Wanted: the wheel that drives a rubber track on a 63 kg robot.

- Track: 80 mm wide, its middle 24 mm outward of the shaft's shoulder. Lugs on both edges of its inner face are 15 wide, 7 high, 7 long at the foot and 4.5 at the tip; the two rows are half a pitch apart. The tension ply lies 2 mm outside that face, with a pitch of 19.86.
- Shaft: 20 mm diameter, 29 long from its shoulder, 6 mm key standing 2.5 proud with 19 mm of straight length, M8 thread in the end.
- A fixed 56 mm housing surrounds the shaft up to 1 mm before the shoulder.
- 167 rpm must give at least 1 m/s.
- Torque: 43 N m at peak.
- Grit, mud and water. Low weight matters. We need 300 a year.

At 167 rpm, 1 m/s takes 1,000 / 2.78 / 19.86 = 18.1 pitches per turn, so I choose 19. With the ply 2 mm outside the track's face, that makes a drum of 116 mm.

The lugs run in notches at both ends of the drum, 19 in each row and half a pitch apart. A notch is 9.5 wide and reaches down to radius 49.5, which leaves 1.5 mm under the middle of a lug. The 48 mm of full drum between the rows carries the ply, and its shoulders guide the lugs sideways.

The part is turned from 6061-T6 bar, notched on a mill, broached and coated. At peak torque the key presses with 43 N m / 10 mm = 4.3 kN on 19 x 2.5 mm, or 91 MPa, which 6061-T6 bears.

A recess of 92 x 14 mm clears the housing. Six 24 mm pockets in the hub and a conical hollow at the front take out weight.

The part in build123d (millimetres):

```python
"""Sprocket. z runs outward along the shaft from the drum's inner end; the shaft's shoulder lies at z = 14."""

from math import acos, sin, tan
from build123d import *

X = Vector(1, 0, 0)
Z = Vector(0, 0, 1)
WHEEL_D = 116
SPROCKET_X, SPROCKET_W, SPROCKET_RECESS, SPROCKET_HUB, SPROCKET_TEETH = 158, 76, 14, 30, 19
SPROCKET_FLOOR = SPROCKET_RECESS + SPROCKET_HUB
POCKET_D, POCKET_PCD, POCKET_L, POCKETS = 24, 66, 26, 6  # they lighten the sprocket from behind
NOTCH_W, NOTCH_L, NOTCH_ROOT = 9.5, 14, 49.5  # the full drum between the notches carries the cord, and guides the track by its lugs
SPROCKET = [(WHEEL_D, 0, SPROCKET_W)], [(92, 0, SPROCKET_RECESS), (20, SPROCKET_RECESS, SPROCKET_FLOOR), ((64, 86), SPROCKET_FLOOR, SPROCKET_W)]
DRIVE_FACE_X = 103
HUB_SEAT = SPROCKET_X + SPROCKET_RECESS - DRIVE_FACE_X
SHAFT_END = HUB_SEAT + SPROCKET_HUB - 1
KEYS = [(7, -20, 5, 3, 2.3), (10, (HUB_SEAT + SHAFT_END) / 2, 6, 3.5, 2.8)]


def on(origin, z=Z, x=None):
    """A place: its origin and the ways of its z and x."""
    return Location(Plane(origin=origin, z_dir=z, x_dir=x))


def outline(corners):
    """A face from corners (u, v) or (u, v, radius)."""
    ends = []
    for before, corner, after in zip([corners[-1], *corners], corners, [*corners[1:], corners[0]]):
        at, r = Vector(*corner[:2]), corner[2] if len(corner) > 2 else 0
        back, ahead = (Vector(*before[:2]) - at).normalized(), (Vector(*after[:2]) - at).normalized()
        half = acos(max(-1, back.dot(ahead))) / 2
        ends.append((at + back * r / tan(half), at + (back + ahead).normalized() * (r / sin(half) - r), at + ahead * r / tan(half)) if r else (at,))
    edges = []
    for here, there in zip(ends, [*ends[1:], ends[0]]):
        if len(here) == 3:
            edges.append(Edge.make_three_point_arc(*here))
        edges.append(Edge.make_line(here[-1], there[0]))
    face = Face(Wire(edges))
    return face if face.normal_at().Z > 0 else -face


def contour(steps, inside=False, edge=0.4):
    """Points (radius, z) along turned steps; every corner that a turning tool passes is broken by edge."""
    sign = -1 if inside else 1
    points = [(d / 2, z) for size, a, b in steps for d, z in zip(size if isinstance(size, tuple) else (size, size), (a, b))]
    points = [p for k, p in enumerate(points) if k == 0 or p != points[k - 1]]
    ends = [(points[0][0] - 9 * sign, points[0][1]), *points, (points[-1][0] - 9 * sign, points[-1][1])]
    broken = []
    for k, (r, z) in enumerate(points):
        (r0, z0), (r1, z1) = ends[k], ends[k + 2]
        rising = z0 == z and r1 == r and sign * (r - r0) > 0 and all(sign * (r0 - p[0]) >= 0 for p in points[:k])
        falling = z1 == z and r0 == r and sign * (r - r1) > 0 and all(sign * (r1 - p[0]) >= 0 for p in points[k + 1:])
        if rising and abs(r - r0) > edge + 0.1:
            broken += [(r - sign * edge, z), (r, z + edge)]
        elif falling and abs(r - r1) > edge + 0.1:
            broken += [(r, z - edge), (r - sign * edge, z)]
        else:
            broken.append((r, z))
    return broken


def turned(outside, inside=(), edge=0.4):
    """The half section of a turned piece, in the XZ plane."""
    bore = contour(inside, True, edge) if inside else [(0, outside[0][1]), (0, outside[-1][2])]
    return Plane.XZ * outline(contour(outside, False, edge) + bore[::-1])


def rod(d, at, along, length, mode=Mode.ADD):
    with Locations(on(at, along)):
        Cylinder(d / 2, length, align=(Align.CENTER, Align.CENTER, Align.MIN), mode=mode)


def bore(d, at, along, depth):
    rod(d, at, along, depth, Mode.SUBTRACT)


def block(xs, ys, zs, mode=Mode.ADD):
    with Locations((min(xs), min(ys), min(zs))):
        Box(abs(xs[1] - xs[0]), abs(ys[1] - ys[0]), abs(zs[1] - zs[0]), align=Align.MIN, mode=mode)


def keyway(key, z0, z1):
    r, _, width, _, depth = key
    block((0, r + depth), (-width / 2, width / 2), (z0, z1), Mode.SUBTRACT)


NOTCH_ROWS = ((0, 0), (SPROCKET_W - NOTCH_L, 180 / SPROCKET_TEETH))  # where each row begins, and its first notch
POCKET_SPOTS = [tuple(X.rotate(Axis.Z, (k + 0.5) * 360 / POCKETS) * POCKET_PCD / 2)[:2] for k in range(POCKETS)]

with BuildPart() as sprocket:
    revolve(turned(*SPROCKET), Axis.Z)
    for z, first in NOTCH_ROWS:
        with BuildSketch(Plane.XY.offset(z)):
            with PolarLocations(NOTCH_ROOT + NOTCH_W, SPROCKET_TEETH, first):
                SlotOverall(2 * NOTCH_W, NOTCH_W)
        extrude(amount=NOTCH_L, mode=Mode.SUBTRACT)
    for x, y in POCKET_SPOTS:
        bore(POCKET_D, (x, y, SPROCKET_RECESS), Z, POCKET_L)
    keyway(KEYS[1], SPROCKET_RECESS, SPROCKET_FLOOR)

result = sprocket.part
```
